- What it carries: a battery pack 156 mm wide, 100 mm long and 104 mm high, 3.7 kg, in an indoor robot that is sometimes laid on its side in a van.
- What it stands on: a flat steel hatch with tapped M4 holes at ±45 mm across and ±63 mm along, from the pack's centre.
- What holds the pack down and lengthwise: two straps, whose feet stand in the tray over those holes. The tray must hold it sideways.
- It passes up through an opening 166 × 156 mm and slides 10 mm lengthwise in it.
- The hatch has two 24 mm finger holes at ±30 mm across; they must stay open.
- Sideways load: 109 N. Quantity: 300 a year.

Only the sides are left to hold, because the straps do the rest. That makes the tray a plain channel: one blank, two bends, laser cut from 2 mm DC01.

It is 162 mm wide outside and 158 inside, so the pack has 1 mm of play each side and the tray clears the opening by 2 mm each side. At 142 mm long it leaves 14 mm in the opening, enough for the 10 mm slide.

The walls are 20 mm high. If the whole 109 N pressed on one wall's top edge, the bend would see about 2.1 N m over 142 × 2 mm, or 22 MPa. The ends stay open, which gives the strap feet a flat floor and saves two bends. Four 4.5 mm holes pass the strap screws into the hatch, and two 24 mm holes line up with the finger holes.

The part in FreeCAD (millimetres):

```python
"""Battery tray."""

import FreeCAD as App
import Part
from FreeCAD import Vector

CLEAR = {3: 3.4, 4: 4.5, 5: 5.5, 6: 6.6}
SHEET = 2
SIDES = {"right": 1, "left": -1}
BATTERY_Y = 14
TRAY_W = 162
TRAY_L = 142
TRAY_H = 20
STRAP_X = 45
STRAP_SCREW_Y = 63
GRIP_D = 24
GRIP_X = 30


def grid(w, h, x=0, y=0):
    """The four corners of a hole pattern about (x, y)."""
    return [(x + i * w / 2, y + j * h / 2) for j in (-1, 1) for i in (1, -1)]


def both_sides(*points):
    """Each point on the right, and its twin on the left."""
    return [(s * x, y) for x, y in points for s in SIDES.values()]


STRAP_HOLES, GRIP_HOLES = grid(2 * STRAP_X, 2 * STRAP_SCREW_Y, 0, BATTERY_Y), both_sides((GRIP_X, BATTERY_Y))


def rounded_block(width, bottom, radius):
    """A block as long as the tray, its two long bottom edges rounded."""
    block = Part.makeBox(width, TRAY_L, TRAY_H, Vector(-width / 2, -TRAY_L / 2, bottom))
    edges = [e for e in block.Edges
             if abs(e.CenterOfMass.z - bottom) < 1e-6 and abs(e.CenterOfMass.y) < 1e-6]
    return block.makeFillet(radius, edges)


TRAY_HOLES = [(x, y - BATTERY_Y, d) for d, points in ((CLEAR[4], STRAP_HOLES), (GRIP_D, GRIP_HOLES)) for x, y in points]

tray = rounded_block(TRAY_W, 0, 2 * SHEET).cut(rounded_block(TRAY_W - 2 * SHEET, SHEET, SHEET))
for x, y, d in TRAY_HOLES:
    tray = tray.cut(Part.makeCylinder(d / 2, SHEET + 2, Vector(x, y, -1)))

result = tray
Part.show(result)
```
